When a busbar module is the last in its row, three live bar ends lie open at its left side. Something must make them finger-safe, and a fitter must be able to take it out forwards by hand to plug in the next module.

Sizes are from the module's front face (depth), bottom edge (height) and left side:
- The bars end 1.7 inside the left side, at heights 80, 92 and 104, depth 13 to 23.
- The side opening runs from height 74.5 to 110.5. Its rims are 1.2 thick.
- Inside the rims the trough is 73 to 112 high. Its lower wall has a groove 0.6 deep, from depth 10.7 to 14.
- The module's main cover ends 11.5 inside the left side.
- From height 73 up to its top at 113.5, the module's front is cut back 1.5 over its whole width, as a seat for the covers.
- IP20, 500 V, -20 to +60 °C. No tool.

Fingers must be kept off from the side and from the front, so the part is an angle: a side plate 1.2 thick and a front 1.5 thick. It is injection moulded in flame-retardant glass-filled nylon, with a slide for each of its two slits.

The slits ride over the rims of the opening and guide the part straight in. Two tongues, 1.2 thick, reach behind the rims to depth 15. The lower one carries a ramped bead, 0.6 high, which drops into the groove. It bends the tongue about 0.4 on the way, a strain near 0.7%, so it can be used again and again. The ramp lifts the bead when the cover is pulled.

For the hand, the front has a recess 5 deep with a 2 mm crosswise rib left standing in it to pinch. The recess has a closed floor, more than 6 mm in front of the bars.

CAD program (build123d, mm):

```python
"""End cover, in its place on the module: x = 0 is the module's middle and x = -45 its left side, y is the depth and z the height."""

from functools import cache
from build123d import *

DRAFT = 0.5
WALL = 1.5
RIB = 1.2
PLAY = 0.1
CUT = Mode.SUBTRACT
HALF = 45
DEPTH = 28.5
SKIN = 26.5
TROUGH_Z = (72, 112)
CAP_X = 33.8
CAP_Z = (73.25, 113.3)
TONGUE_X = (35.2, 43.55)
TONGUE_ROOMS = [(72.3, 75), (110, 114)]
BEAD_Y = 12


def at_x(x):
    return Plane.YZ.offset(x)


def at_y(y):
    return Plane.XZ.offset(-y)


def rect(u0, u1, v0, v1, mode=Mode.ADD):
    with Locations(((u0 + u1) / 2, (v0 + v1) / 2)):
        Rectangle(abs(u1 - u0), abs(v1 - v0), mode=mode)


def poly(*corners, mode=Mode.ADD):
    Polygon(*corners, align=None, mode=mode)


def pull(part, to, mode=Mode.ADD, angle=DRAFT):
    """Extrudes the last sketch as far as a coordinate, narrowing by the draft."""
    plane = Plane(part.pending_faces[0])
    axis = Vector(*map(abs, plane.z_dir))
    way = axis * (to - plane.origin.dot(axis))
    solids = extrude(amount=way.length, dir=way.normalized(), mode=Mode.PRIVATE).solids()
    if angle:
        solids = [s.draft(s.faces() - s.faces().filter_by(plane), Plane(plane.origin, z_dir=way), angle) for s in solids]
    add(solids, mode=mode)


@cache
def end_cover_grips():
    with BuildPart() as p:
        with BuildSketch(at_x(-HALF - PLAY - RIB)):
            poly((-1, 79.4), (5, 81), (5, 106), (-1, 107.7))
            rect(1.2, 6, 93, 95, CUT)
        pull(p, -CAP_X - 2.4)
    return p.part


@cache
def end_cover_slits():
    """Slits that ride on the trough's rims."""
    with BuildPart() as p:
        with BuildSketch(at_y(DEPTH)):
            for z in TONGUE_ROOMS:
                rect(-HALF - 0.35, 0.25 - TONGUE_X[1], *z)
        pull(p, WALL)
    return p.part


with BuildPart() as p:
    with BuildSketch(at_x(-HALF - PLAY)):  # side plate
        poly((0, CAP_Z[0]), (SKIN, CAP_Z[0]), (DEPTH, 80), (DEPTH, 93), (SKIN, 107), (SKIN, CAP_Z[1]), (0, CAP_Z[1]))
    pull(p, -HALF - PLAY - RIB)
    with BuildSketch(at_x(-HALF - PLAY)):  # front
        rect(0, WALL, *CAP_Z)
        poly((0, 78.2), (6.4, 79.9), (6.4, 107.1), (0, 108.9))
    pull(p, -CAP_X)
    with BuildSketch(at_x(-TONGUE_X[1])):  # tongues behind the trough's rims, the lower with a ramped bead
        rect(1, BEAD_Y + 3, CAP_Z[0], CAP_Z[0] + RIB)
        rect(1, BEAD_Y + 3, TROUGH_Z[1] - 0.25 - RIB, TROUGH_Z[1] - 0.25)
        with Locations((BEAD_Y, CAP_Z[0])):
            poly((-1.1, 0), (-0.6, -0.6), (0.2, -0.6), (1.6, 0))
    pull(p, -TONGUE_X[0])
    add([end_cover_grips(), end_cover_slits()], mode=CUT)

result = p.part
```
